Between the height slide and the weaving head of a welding carriage, this block lets the head tilt ±30° and then clamps it by hand key. The head's 14 mm pin runs along y through the block, from the head's face at y 0 to a clip at y 65.3, and beside it a 5 mm stop pin stands out 6 mm, 12 mm above the axis; the slide's face lies 10 mm to one side of the axis, with M4 threads at y 26.3 and 58.7, 15 mm above and below the axis, and 3 mm dowels standing out 4 mm at the same y, 7.5 mm above it. Head and torch load the pin with 5 N m of bending and 3 N m of turning, among spatter, and 300 blocks are made a year.

Holding 3 N m by friction while carrying 5 N m of bending calls for a long bearing and a separate clamp. The block is 65 mm long, nearly the whole room up to the clip, and is milled from 6061 bar and reamed.

A 2 mm slit opens the bore on the side away from the slide. Two cuts from below free a jaw 18 mm wide from the ends. Those are screwed to the slide, and the clamp would otherwise have to bend them as well. The jaw hinges on 3 mm of metal behind the pin.

An M6 screw 11.5 mm from the axis, tightened to 6 N m, pulls with 5 kN. The hinge raises this to about 11.8 kN on the pin, and at a friction coefficient of 0.1 the clamp holds 16 N m.

The slide's screws sit in deep counterbores with 6 mm of metal under their heads. A curved groove 6.5 mm deep in the front face stops the tilt at 30° each way. The slits are sawn last, when the bore is finished.

The part in CadQuery (millimetres):

```python
"""Swivel block.

The tilt axis is the y axis. The head's face, the brief's y 0, lies at y 55 here, and the slide's face at x 10; z is up.
"""

from math import cos, degrees, radians, sin
import cadquery as cq

BOTH = (-1, 1)
CLEAR = {3: 3.4, 4: 4.5, 5: 5.5, 6: 6.6}  # ISO 273 medium
LEAD_IN = 0.4
END_PLAY = 0.1
PIN = 3  # cross pins and small dowels
SLOT_PLAY = (1, 0.06)  # of each pair of dowels one sits in a slot, with this room along and across
HEAVY_PIN = (5, 16)
SLIDE_H = 25
END_T = 8
SLIDER_FACE = 33
SLIDER_SCREWS = [(16.2 * a, 15 * b) for a in BOTH for b in BOTH]
SLIDER_DOWELS, SLIDER_DOWEL_SEATS = [(16.2 * s, 7.5) for s in BOTH], (6, 4.5)  # their seats' depth in the slider, and in what is screwed to it
CROSS_AT = cq.Vector(-88, 100, 200)
ADAPTER_T = 8
HEIGHT_AT, HEIGHT_SET = cq.Vector(CROSS_AT.x - END_T - ADAPTER_T, CROSS_AT.y - SLIDE_H / 2, 148), 34
TILT_AT = cq.Vector(-147, -10, HEIGHT_AT.z + HEIGHT_SET)
TILT_SWING = 30
SWIVEL_X, SWIVEL_Y, SWIVEL_H = (-21, HEIGHT_AT.x - SLIDER_FACE - TILT_AT.x), (55, 120), 44
SWIVEL_MID = HEIGHT_AT.y - TILT_AT.y
SWIVEL_PIN, SWIVEL_PINCH, SLIT = 14, -11.5, 2
SWIVEL_JAW = 20  # two cuts from below free the clamp's jaw from the screwed ends
TILT_STOP_R, TILT_GROOVE = 12, 6.5


def length(limits):
    return limits[1] - limits[0]


def about(middle, size):
    return middle - size / 2, middle + size / 2


def brick(xs, ys, zs):
    """A box between limits."""
    return (
        cq.Workplane("XY")
        .box(length(xs), length(ys), length(zs), centered=False)
        .translate((xs[0], ys[0], zs[0]))
    )


def stop_groove(plane, radius, angles, pin, depth):
    """A curved groove whose ends meet a pin at the two angles."""
    play = degrees(END_PLAY / radius)
    start, end = angles[0] + play, angles[1] - play
    middle = (start + end) / 2
    half = pin / 2 + END_PLAY

    def polar(r, angle, along=0):
        a = radians(angle)
        return r * cos(a) - along * sin(a), r * sin(a) + along * cos(a)

    return (
        plane.moveTo(*polar(radius + half, start))
        .threePointArc(polar(radius + half, middle), polar(radius + half, end))
        .threePointArc(polar(radius, end, half), polar(radius - half, end))
        .threePointArc(polar(radius - half, middle), polar(radius - half, start))
        .threePointArc(polar(radius, start, -half), polar(radius + half, start))
        .close()
        .extrude(-depth)
    )


SWIVEL_SEAT = 6  # metal under the heads of the four screws, clear of the jaws

(left, right), (low, top) = SWIVEL_X, about(0, SWIVEL_H)
head_face = cq.Workplane("XZ", origin=(0, SWIVEL_Y[0], 0))
screw_face = cq.Workplane("ZY", origin=(left, SWIVEL_MID, 0))
slide_face = cq.Workplane("YZ", origin=(right, SWIVEL_MID, 0))

block = brick(SWIVEL_X, SWIVEL_Y, (low, top))
block = block.cut(brick((left, 0), SWIVEL_Y, about(0, SLIT)))
for y in about(SWIVEL_MID, SWIVEL_JAW):
    block = block.cut(brick(SWIVEL_X, about(y, SLIT), (low, SLIT / 2)))
block = block.cut(stop_groove(head_face, TILT_STOP_R, about(90, 2 * TILT_SWING), HEAVY_PIN[0], TILT_GROOVE))

block = (
    block.copyWorkplane(head_face)
    .pushPoints([(0, 0)])
    .cskHole(SWIVEL_PIN, SWIVEL_PIN + 2 * LEAD_IN, 90)
)
block = (
    block.copyWorkplane(screw_face)
    .pushPoints([(s, u) for u, s in SLIDER_SCREWS])
    .cboreHole(CLEAR[4], 7.5, right - left - SWIVEL_SEAT)
)

# a slot takes up the scatter of the dowels' distance, and a reamed hole locates
slotted, located = SLIDER_DOWELS
slot_l, slot_w = [PIN + play for play in SLOT_PLAY]
block = block.cut(
    slide_face.pushPoints([slotted]).slot2D(slot_l, slot_w).extrude(-SLIDER_DOWEL_SEATS[1])
)
slot_y, slot_z = SWIVEL_MID + slotted[0], slotted[1]
block = block.edges(
    cq.selectors.BoxSelector(
        (right - 0.1, slot_y - slot_l / 2 - 0.2, slot_z - slot_w / 2 - 0.2),
        (right + 0.1, slot_y + slot_l / 2 + 0.2, slot_z + slot_w / 2 + 0.2),
        boundingbox=True,
    )
).chamfer(LEAD_IN)
block = (
    block.copyWorkplane(slide_face)
    .pushPoints([located])
    .cskHole(PIN, PIN + 2 * LEAD_IN, 90, SLIDER_DOWEL_SEATS[1])
)

# pinch screw: clearance above the slit, M6 thread below it
block = block.cut(cq.Workplane("XY", origin=(SWIVEL_PINCH, SWIVEL_MID, top)).circle(CLEAR[6] / 2).extrude(-top))
block = block.cut(cq.Workplane("XY", origin=(SWIVEL_PINCH, SWIVEL_MID, low)).circle(6 / 2).extrude(top))

result = block
```
